- Links the negative end of one D cell to the positive end of the next, in a battery box in damp air.
- Datum: the first cell's axis, on the plastic seat. The second axis is 35 mm away along x.
- At x = 0: a plastic peg, 8.5 mm across. Round it stands a coil spring, 10.5 mm outside, which is soldered on and presses with 8 N.
- At x = 11.5 and 23.5: plastic studs, 2 mm across, free for fastening.
- At x = 35: a 9.5 mm cell cap bears on it. Ribs on both sides of the cap leave 13.4 mm between them.
- Current: 0.8 A at most. Its resistance should not count beside the spring's 0.04 ohm.
- Three go into each product, so 30,000 are needed a year.

The soldered coil gives the spring travel, so this piece can be a flat, soft strip. Mild steel DC01, 0.5 mm thick, is cheap, and nickel plating lets it take solder and resist damp. Its full section of 6.5 mm² adds under 1 milliohm over 35 mm, so copper alloy would gain nothing.

At 30,000 a year a compound die pierces and blanks it in one stroke, with no bends. The strip is 48 x 13 mm with 3 mm corners, which leaves 0.2 mm to each rib. The peg's hole is 8.7 mm, so the peg centres strip and spring together, with 2.15 mm of steel left on each side. Two 2.25 mm holes drop over the studs, whose ends are then staked by heat.

CAD program (FreeCAD, mm):

```python
"""Bridge contact."""

import FreeCAD as App
import Part
from FreeCAD import Vector

PLAY = 0.2
CELL_PITCH = 35
STRIP, CONTACT_WIDTH, CONTACT_CORNER = 0.5, 13, 3
SPRING_OD = 10.5
SPRING_WIRE = 0.8
PEG_D = SPRING_OD - 2 * SPRING_WIRE - 2 * PLAY
PEG_HOLE = PEG_D + PLAY
STUD_PITCH = 12
STUD_HOLE = 2.25

contact = Part.makeBox(
    CELL_PITCH + CONTACT_WIDTH,
    CONTACT_WIDTH,
    STRIP,
    Vector(-CONTACT_WIDTH / 2, -CONTACT_WIDTH / 2, 0),
)
corners = [e for e in contact.Edges if e.BoundBox.ZLength > STRIP / 2]
contact = contact.makeFillet(CONTACT_CORNER, corners)

holes = [
    Part.makeCylinder(STUD_HOLE / 2, STRIP + 2, Vector(x, 0, -1))
    for x in (CELL_PITCH / 2 - STUD_PITCH / 2, CELL_PITCH / 2 + STUD_PITCH / 2)
]
holes.append(Part.makeCylinder(PEG_HOLE / 2, STRIP + 2, Vector(0, 0, -1)))
contact = contact.cut(holes)

result = contact
Part.show(result)
```
